An operator locks each arm of a spraying drone with one hand lever, 80,000 levers a year. It turns on a 7.88 mm pin, 24 mm long, and presses on a nylon seat 11.9 mm from the pin's axis. An M4 stud through the pin carries a nut and 10 mm disc springs inside the lever; they must pull 820 N when shut, and a socket wrench must reach the nut. The lever must stay shut under vibration. Beside it runs the arm's 40 mm tube, its axis 35 mm from the pin's. From 52 to 64 mm along, the shut lever rests on a pad 12.5 mm from the pin axis toward the tube, and a safety catch hooks over its back there. At 58 mm it carries a magnet, 6 x 8 mm, facing a switch in the tube. It is used outdoors and hosed down.

To stay shut by itself, the lever ends in a cam that rests past its highest point. The cam has a 9 mm radius, set 3 mm off the pin, and stops 13 degrees past centre. Opening must first squeeze the springs by another 3 x (1 - cos 13°) = 0.08 mm, which raises 820 N to about 920.

The lever reaches 90 mm from the pin's axis and is 102 mm long with its cam. Its tail turns away from the tube and leaves 15 mm for a finger. A solid foot between 52 and 64 mm lands on the pad, gives the catch an edge and holds the magnet in a 6.5 mm pocket.

The head is 24 to 25 mm wide and hollow. The hollow is wide round the nut and wrench, but only 4.6 to 4.9 mm where the stud swings, so the stud keeps the lever central on its pin.

Die casting in A380 forms cam, hollow and pocket together, with draft. Only the pin bore is reamed. Powder coating protects it. The pin bore and the magnet pocket are plugged meanwhile: 0.08 mm of powder a side would leave 7.84 mm for the 7.88 mm pin, and 5.9 mm at the pocket's floor for the 6 mm magnet.

The model, in build123d:

```python
"""Lock lever."""

import math
from build123d import *

DRAFT = 1.0
BOTH = (1, -1)
TUBE_D = 40
LOCK_LINE = -35
LOCK_PIN_D = 8
CAM_R, CAM_BACK, CAM_THROW, CAM_PAST = 9, 7.2, 3, 13  # the shut lever stands CAM_PAST degrees past centre
CAM_CENTRE = (-CAM_THROW * math.cos(math.radians(CAM_PAST)), -CAM_THROW * math.sin(math.radians(CAM_PAST)))
LEVER_LENGTH = 90
LEVER_HALF = 12.5
LEVER_SLOT = 5.8
STUD_SLOT = 2.2
LEVER_FOOT, LEVER_BACK, LEVER_FINGER_ROOM = (52, 64), 1, 15  # from and to; the back under the catch; under the turned-up tail
LOCK_MAGNET = (6, 8)
CATCH_PAD = 2.5


def hole(at, along, d, depth, **more):
    """A drilled hole; tap: the depth of its thread, ream: finished with a reamer."""
    return dict(at=Vector(at), along=Vector(along), d=d, depth=depth, **more)


DOWN = (0, 0, -1)
LEVER_HOLES = [hole((0, 0, 15), DOWN, LOCK_PIN_D, 30, ream=True)]


def rect(x0, x1, y0, y1, r=0):
    with BuildSketch() as sketch:
        with Locations(((x0 + x1) / 2, (y0 + y1) / 2)):
            RectangleRounded(abs(x1 - x0), abs(y1 - y0), r) if r else Rectangle(abs(x1 - x0), abs(y1 - y0))
    return sketch.sketch


def disc(d, at=(0, 0)):
    with BuildSketch() as sketch:
        with Locations(at):
            Circle(d / 2)
    return sketch.sketch


def outline(corners, r=0):
    """A polygon with its corners rounded by r, or by a corner's own third number."""
    with BuildSketch() as sketch:
        Polygon(*[c[:2] for c in corners], align=None)
        for corner in corners:
            if radius := corner[2] if len(corner) > 2 else r:
                fillet(sketch.vertices().sort_by_distance((*corner[:2], 0))[0], radius)
    return sketch.sketch


def across_y(corners):
    return [*corners, *[(c[0], -c[1], *c[2:]) for c in reversed(corners)]]


def prism(sketch, z0, z1, draft=0, at=Plane.XY):
    """A sketch extruded from z0 to z1 of a plane, narrowing by draft on the way."""
    solid = Solid.extrude(sketch.face(), (0, 0, z1 - z0))
    if draft:
        solid = solid.draft(solid.faces().sort_by(Axis.Z)[1:-1], Plane((0, 0, 0), z_dir=(0, 0, z1 - z0)), draft)
    return (at.location if isinstance(at, Plane) else at) * Pos(0, 0, z0) * solid


def pad(sketch, z0, z1, draft=0, at=Plane.XY, mode=Mode.ADD):
    add(prism(sketch, z0, z1, draft, at), mode=mode)


def pocket(sketch, z0, z1, draft=0, at=Plane.XY):
    pad(sketch, z0, z1, draft, at, Mode.SUBTRACT)


def drill(holes):
    add([Solid.make_cylinder(h["d"] / 2, h["depth"], Plane(h["at"], z_dir=h["along"])) for h in holes], mode=Mode.SUBTRACT)


LEVER_SOLE = -LOCK_LINE - TUBE_D / 2 - CATCH_PAD
LEVER_TIP = (LEVER_LENGTH, -LOCK_LINE - TUBE_D / 2 - LEVER_FINGER_ROOM)


def lever_profile():
    """The lever seen along its pin, y toward the tube: the cam, a foot that lies on the pad, and a tail turned away from the tube for a finger."""
    (x, y), (heel, toe) = CAM_CENTRE, LEVER_FOOT
    flat = math.degrees(math.asin(CAM_BACK / CAM_R))
    with BuildSketch() as sketch:
        with BuildLine():
            cam = CenterArc(CAM_CENTRE, CAM_R, 90, 90 + flat)
            Polyline(cam @ 1, (16, y - CAM_BACK), (heel, LEVER_BACK), (toe + 3, LEVER_BACK), (LEVER_LENGTH - 1, LEVER_TIP[1] - 3.5), LEVER_TIP, (toe + 1, LEVER_BACK + 5),
                     (toe, LEVER_SOLE), (heel, LEVER_SOLE), (heel - 3, 10.5), cam @ 0)
        make_face()
    return sketch.sketch


def magnet_pocket():
    return prism(disc(LOCK_MAGNET[0] + 0.5, (sum(LEVER_FOOT) / 2, 0)), -LEVER_SOLE, LOCK_MAGNET[1] + 0.3 - LEVER_SOLE, 1.5, Plane.XZ)


def lever_room():
    """Wide for the nut and its socket wrench, narrow where the stud swings and keeps the lever on its pin."""
    under = outline([(-12, -12), (5, -12), (6, -5.5), (16, -5.5), (LEVER_FOOT[0], 4), (LEVER_FOOT[0], 16), (-12, 16)])
    with BuildPart() as room:
        pad(outline(across_y([(-13, LEVER_SLOT), (7, LEVER_SLOT), (12, 8), (20, 8), (LEVER_FOOT[0] - 0.5, 4)])), -16, 12, DRAFT, Plane.XZ)
        pad(under, -20, 20, mode=Mode.INTERSECT)
        for k in BOTH:
            pocket(rect(-14, 2, k * STUD_SLOT, k * 7), 13, 0, DRAFT, Plane.XZ)
    return room.part


raw = False

with BuildPart() as lever:
    pad(lever_profile(), -20, 20)
    pad(outline(across_y([(-13, LEVER_HALF), (18, LEVER_HALF), (56, 6.5), (LEVER_LENGTH + 3, 6.5)])), -15, 12, 1.5, Plane.XZ, Mode.INTERSECT)
    add([lever_room(), magnet_pocket()], mode=Mode.SUBTRACT)
    if not raw:
        drill(LEVER_HOLES)

result = lever.part
```
